The radio receiver's antenna is a thin T whose crossbar should lie straight across the aircraft, below and behind the tail.

1. Fixing: the flat underside of the tail plate, with two M3 screws coming up at x ±9.4. Their heads are 5.7 mm wide. Take the point midway between them, on the underside, as datum.
2. The crossbar is up to 3.4 mm thick and must be held at two places at least 20 mm apart, 8 to 15 mm behind the screws.
3. The ground is 13 mm below the datum. Keep 4 mm clear of it.
4. A hex key must reach both screws from below.
5. It carries only the antenna, but grass catches on it.
6. 500 a year, no moulds, rigid plastics only, used outdoors.

This is a light bracket with two eyes, so it is printed in PETG. It is built upside down on the face that meets the tail plate, which comes out flat. Behind the base the legs rise at only 18° from the bed, and the loops start 1.3 mm above it, so both are printed on support there.

The base is 2.4 mm thick and 26.4 mm wide, with two 3.4 mm screw holes and a notch 10.4 mm wide at the front. At each end a leg 2 mm thick runs down and aft to a loop. The loops stand 24.4 mm apart, 11 mm behind the screws and 4.8 mm below the datum. Each is 7 mm outside with a 3.6 mm bore for the crossbar. Their lowest point is 8.3 mm down, which leaves 4.7 mm to the ground.

Grass pulls the legs sideways at their roots, so each has a gusset on its inner side, 4 mm along the base and 3 mm down. Legs and gussets lie behind the screw heads and leave the key a straight way in.

The model, in CadQuery:

```python
"""Receiver antenna mount, in its place in the aircraft: x to the right, y to the nose, z up from the ground. The brief's datum is at (0, -74, 13)."""

import math
import cadquery as cq

M3_PRINTED = 3.4
BASE_T = 3
ARM_T = 6
Z_BASE = 4  # height of the aircraft's belly above the ground
Z_ARM = Z_BASE + BASE_T
Z_CLAMP = Z_ARM + ARM_T
TAIL_POST = (9.4, -74)
SLEEVE_D = 8.4
RECEIVER_NOTCH_L, GUSSET_W, GUSSET_H, GUSSET_T = 7, 4, 3, 1.6
RECEIVER_T, LOOP_X, LOOP_AT, LOOP_D, LOOP_BORE, LOOP_T = 2.4, 12.2, (-85, 8.2), 7, 3.6, 2
LOOP_ROOT = (-80.5, -77.2)


def mirrored(corners):
    return [(-x, *rest) for x, *rest in corners]


def pair(point):
    return [point, *mirrored([point])]


def along(start, angle, distance):
    c, s = math.cos(math.radians(angle)), math.sin(math.radians(angle))
    return (start[0] + distance * c, start[1] + distance * s)


rear, front = LOOP_ROOT
under = Z_CLAMP - RECEIVER_T
plate_front = TAIL_POST[1] + SLEEVE_D / 2

notch = (
    cq.Workplane("XY", origin=(0, plate_front, under))
    .rect(2 * TAIL_POST[0] - SLEEVE_D, 2 * RECEIVER_NOTCH_L)
    .extrude(RECEIVER_T)
    .edges("|Z")
    .fillet(3)
)
holes = (
    cq.Workplane("XY", origin=(0, 0, under))
    .pushPoints(pair(TAIL_POST))
    .circle(M3_PRINTED / 2)
    .extrude(RECEIVER_T)
)
mount = (
    cq.Workplane("XY", origin=(0, (rear + plate_front) / 2, under))
    .rect(2 * LOOP_X + LOOP_T, plate_front - rear)
    .extrude(RECEIVER_T)
    .edges("|Z")
    .fillet(1)
    .cut(notch)
    .cut(holes)
)

for x in (-LOOP_X, LOOP_X):
    plane = cq.Workplane("YZ", origin=(x, 0, 0))
    arm = plane.polyline([
        (rear, Z_CLAMP),
        along(LOOP_AT, 120, LOOP_D / 2 - 0.3),
        along(LOOP_AT, -45, LOOP_D / 2 - 0.3),
        (front, under),
        (front, Z_CLAMP),
    ]).close().extrude(LOOP_T / 2, both=True)
    loop = plane.moveTo(*LOOP_AT).circle(LOOP_D / 2).extrude(LOOP_T / 2, both=True)
    bore = plane.moveTo(*LOOP_AT).circle(LOOP_BORE / 2).extrude(LOOP_T, both=True)
    mount = mount.union(arm.union(loop).cut(bore))

# A gusset inside each leg
leg = LOOP_X - LOOP_T / 2
gusset = [(leg, under), (leg - GUSSET_W, under), (leg, under - GUSSET_H)]
for corners in (gusset, mirrored(gusset)):
    mount = mount.union(
        cq.Workplane("XZ", origin=(0, rear, 0)).polyline(corners).close().extrude(-GUSSET_T)
    )

result = mount
```
